Wanted: the driven pulley of a robot wrist's tool-turn belt, 400 a year. Count outward from the outer face of the shaft's outer bearing, which is 6 mm wide and has an inner ring 11.5 mm across.

The shaft is 8 mm with a flat 3 from centre and ends at 4.2. A washer, 11 mm across and 1 thick, clamps the pulley with its inner face at 4.5. The belt is HTD 3M, 6 wide, running from −4 to 2, from a 15-tooth motor pulley with a flange on both sides; the ratio is 4 : 1. The bearing sits in a fixed boss of 42 mm that ends at 1.5, with a 16 mm opening. Screw heads round the boss begin at radius 31 and stand up to −4.3. A cover lies at 8.5 and a fixed face at −6.

Torque is up to 2 N m. The bearing is small, so keep the belt's pull from levering on it.

The belt has to run where the bearing's boss stands, so the pulley is a cup that reaches over it. The belt's middle is then 2 mm from the bearing's middle. A plain wheel outside the boss would hang it several times as far out.

Four to one needs 60 teeth, 56.5 mm across the tips. A 46 mm cup leaves 2 mm round the boss and about 4 mm of rim under the grooves. Its floor stands at 2.3, clear of the boss, and the web behind it is up to 2.7 mm thick. A 10.5 mm hub passes through the boss's opening to the bearing's inner ring, so the end screw clamps the stack. The washer sits in a shallow recess.

It is turned from 6061, the cup and grooves are milled, and the bore is broached to a D that carries the torque.

The part in build123d (millimetres):

```python
"""Twist pulley. z points outward; the bearing's outer face, from which the brief counts, is at z = 77.5."""

import math
from collections import namedtuple
from build123d import *

Bore = namedtuple("Bore", "d way top bottom centre lead", defaults=((0, 0), 0))  # lead: the chamfer at its mouth
Turned = namedtuple("Turned", "outside inside", defaults=((),))  # (diameter, z) with z rising
Belt = namedtuple("Belt", "pitch small large start width")


def polar(radius, angle, centre=(0, 0)):
    return centre[0] + radius * math.cos(math.radians(angle)), centre[1] + radius * math.sin(math.radians(angle))


BEARINGS = {"688": (8, 10.6, 16, 5), "698": (8, 11.5, 19, 6), "6000": (10, 15.1, 26, 8), "6805": (25, 28.8, 37, 7), "6818": (90, 98, 115, 13), "RA6008": (60, 66, 76, 8)}
BEND_BELT = Belt(3, 30, 30, 73.5, 6)
TWIST_BELT = Belt(3, 15, 60, 73.5, 6)
GROOVE_FORM = {3: (1.25, 0.93, 9, 0.25), 5: (2.16, 1.6, 6, 0.48)}  # HTD pulleys, ISO 13050: depth, root radius, flank angle, tip radius
PITCH_LINE = {3: 0.38, 5: 0.57}
SHAFT_D = 8
SHAFT_FLAT = 3
COLLAR_D = 10.5
PULLEY_FACE = 82
PULLEY_END = 82.5
D_PILOT = 6
D_PLAY = 0.025
TWIST_BEARINGS = (60, 71.5)
TWIST_COLLAR, TWIST_PULLEY_START = (x + BEARINGS["698"][3] for x in TWIST_BEARINGS)


def outward(way):
    return Vector(*(float(way[0] + "1") * (way[1] == name) for name in "XYZ"))


def on(way, level, point=(0, 0)):
    """The work plane that faces `way` at this level, with its origin at the point."""
    place = list(point)
    place.insert("XYZ".index(way[1]), level)
    return Plane(tuple(place), x_dir=(0, 1, 0) if way[1] == "X" else (1, 0, 0), z_dir=outward(way))


def spin(points, plane=Plane.XY, mode=Mode.ADD, radii=None):
    """Revolves an outline of (diameter, z) about the plane's normal; radii rounds the corners with these numbers."""
    with BuildSketch(Plane(plane.origin, x_dir=plane.x_dir, z_dir=-plane.y_dir), mode=Mode.PRIVATE) as outline:
        Polygon(*[(d / 2, z) for d, z in points], align=None)
        for k, radius in (radii or {}).items():
            fillet(outline.vertices().sort_by_distance((points[k][0] / 2, points[k][1], 0))[0], radius)
    revolve(outline.sketch, Axis(plane.origin, plane.z_dir), mode=mode)


def turn(shape):
    """Revolves a turned piece; an inside that starts late is a blind bore."""
    start, end = shape.outside[0][1], shape.outside[-1][1]
    inside = list(shape.inside) or [(0, start), (0, end)]
    if inside[0][1] > start:
        inside = [(0, start), (0, inside[0][1]), *inside]
    spin([*shape.outside, *inside[::-1]])


def disc(d, start, end, bore=0, plane=Plane.XY, mode=Mode.ADD):
    spin([(bore, start), (d, start), (d, end), (bore, end)], plane, mode)


def bore(*bores):
    for b in bores:
        deep = abs(b.top - b.bottom)
        mouth = [(b.d + 2 * b.lead, 0), (b.d, -b.lead)] if b.lead else [(b.d, 0)]
        spin([(0, 0), *mouth, (b.d, -deep), (0, -deep)], on(b.way, b.top, b.centre), Mode.SUBTRACT)


def tip_d(belt, teeth):
    return round(belt.pitch * teeth / math.pi - 2 * PITCH_LINE[belt.pitch], 2)


def groove_side(belt, teeth):
    """One side of the groove on +x: where its root arc meets the flank, the flank the tip's arc, and that the rim."""
    depth, root, angle, tip = GROOVE_FORM[belt.pitch]
    rim, along, across = tip_d(belt, teeth) / 2, Vector(*polar(1, angle)), Vector(*polar(1, angle + 90))
    foot = Vector(rim - depth + root, 0) + across * root
    beside = foot + across * tip
    flank = along * (math.sqrt((rim - tip) ** 2 - beside.dot(across) ** 2) - beside.dot(along))
    return [tuple(p)[:2] for p in (foot, foot + flank, (beside + flank).normalized() * rim)]


def cut_grooves(belt, teeth, start, end):
    depth, _, _, tip = GROOVE_FORM[belt.pitch]
    rim, left = tip_d(belt, teeth) / 2, groove_side(belt, teeth)
    right = [(x, -y) for x, y in left]
    with BuildSketch(mode=Mode.PRIVATE) as gap:
        with BuildLine():
            ThreePointArc(left[0], (rim - depth, 0), right[0])
            for side, hand in ((left, -1), (right, 1)):
                Line(*side[:2])
                RadiusArc(*side[1:], hand * tip)
                Line(side[2], (rim + 2, 0))
        make_face()
    cutter = extrude(gap.sketch.moved(Pos(0, 0, start)), end - start, dir=(0, 0, 1), mode=Mode.PRIVATE).solid()
    add([Rot(0, 0, 360 * (k + 0.5) / teeth) * cutter for k in range(teeth)], mode=Mode.SUBTRACT)


def wrist_pulley(belt, start):
    d = tip_d(belt, belt.large)
    hub = [(COLLAR_D, start), (COLLAR_D, WRIST_RIM[0])] if start < WRIST_RIM[0] else []
    return Turned([*hub, (d, WRIST_RIM[0]), (d, WRIST_RIM[1]), (d - 3, WRIST_RIM[1]), (d - 3, PULLEY_END)], [(D_PILOT, min(start, WRIST_RIM[0])), (D_PILOT, PULLEY_FACE), (12, PULLEY_FACE), (12, PULLEY_END)])


WRIST_RIM = (BEND_BELT.start - 1, BEND_BELT.start + BEND_BELT.width + 1.5)
TWIST_PULLEY = wrist_pulley(TWIST_BELT, TWIST_PULLEY_START)
TWIST_CUP = Bore(46, "-Z", WRIST_RIM[0], 79.8)  # it reaches over the bearing's boss, so that the belt pulls nearly in line with the outer bearing


def d_bore(d=SHAFT_D, to_flat=SHAFT_FLAT, play=D_PLAY):
    with BuildSketch(mode=Mode.PRIVATE) as outline:
        Circle(d / 2 + play)
        with Locations((to_flat + play, 0)):
            Rectangle(d, d, align=(Align.MIN, Align.CENTER), mode=Mode.SUBTRACT)
    return outline.sketch


with BuildPart() as part:
    turn(TWIST_PULLEY)
    bore(TWIST_CUP._replace(bottom=TWIST_PULLEY_START))
    disc(TWIST_CUP.d, TWIST_PULLEY_START, TWIST_CUP.bottom, COLLAR_D, mode=Mode.SUBTRACT)
    cut_grooves(TWIST_BELT, TWIST_BELT.large, *WRIST_RIM)
    extrude(d_bore(), PULLEY_FACE, mode=Mode.SUBTRACT)

result = part.part
```
